- One of two level bars that a pair of load forks hangs on.
- Datum: the bar's middle. The forks' square hooks have a 40.5 mm gap and reach 16 mm over the rear edge. The two bars' outer edges lie 407 mm apart.
- Four 20 mm webs support the rear face, 180 and 505 mm either side of the middle.
- Upright posts, 20 mm thick, stand against both ends, with their inner faces 537 mm from the middle. Each has two 17.5 mm holes for M16 bolts, 25 mm above and below the bar's middle.
- Worst load: one fork, midway between the inner webs, carries everything. That is 18 kN forward or back and 10 kN down.
- Forks slide along it; paint will wear.
- 40 a year.

The hooks set the thickness at 40 mm and the posts set the length at 1,074 mm. Only the height is mine. I take 100 mm, because 40 x 100 is a stock flat bar that needs only sawing, and it leaves 207 mm open between the bars. It must be bright-drawn flat, which is never over 40 mm thick: hot-rolled flat may come 41 mm thick, and the hooks' 40.5 mm gap wouldn't go over it.

With one fork midway on the 360 mm span, 18 kN bends the bar with 1.6 kN·m across its thickness, or 61 MPa. The 10 kN downward adds 14 MPa. S355 has plenty left, and it welds well to the webs.

Each end gets two M16 threads 30 mm deep, 50 mm apart. The posts then bolt on from outside and come off again, so the forks can be changed.

CAD program (build123d, mm):

```python
"""Fork bar."""

from build123d import *

RIGHT, LEFT = SIDES = (-1, 1)
UPWARD = (Align.CENTER, Align.CENTER, Align.MIN)
PITCH = {3: 0.5, 4: 0.7, 5: 0.8, 6: 1, 8: 1.25, 10: 1.5, 12: 1.75, 16: 2, 20: 1.5}
TAP_DRILL = {3: 2.5, 4: 3.3, 5: 4.2, 6: 5, 8: 6.8, 10: 8.5, 12: 10.2, 16: 14, 20: 18.5}
BAR_T = 40
BAR_H = 100
BAR_HALF = 537


def facing(at, way, x_dir=None):
    """The place at a point whose z points that way."""
    return Location(Plane(origin=at, z_dir=way, x_dir=x_dir))


def rod(start, end, d, mode=Mode.ADD):
    run = Vector(end) - Vector(start)
    with Locations(facing(start, run)):
        Cylinder(d / 2, run.length, align=UPWARD, mode=mode)


def blind_tap(start, way, d, depth):
    start, way = Vector(start), Vector(way)
    rod(start, start + way * depth, d, Mode.SUBTRACT)
    rod(start, start + way * (depth + 3 * PITCH[d]), TAP_DRILL[d], Mode.SUBTRACT)


BAR_BOLTS_Z, BAR_THREAD = (-25, 25), (16, 30)

with BuildPart() as bar:
    Box(BAR_T, 2 * BAR_HALF, BAR_H)
    for side in SIDES:
        for z in BAR_BOLTS_Z:
            blind_tap((0, side * BAR_HALF, z), (0, -side, 0), *BAR_THREAD)

result = bar.part
```
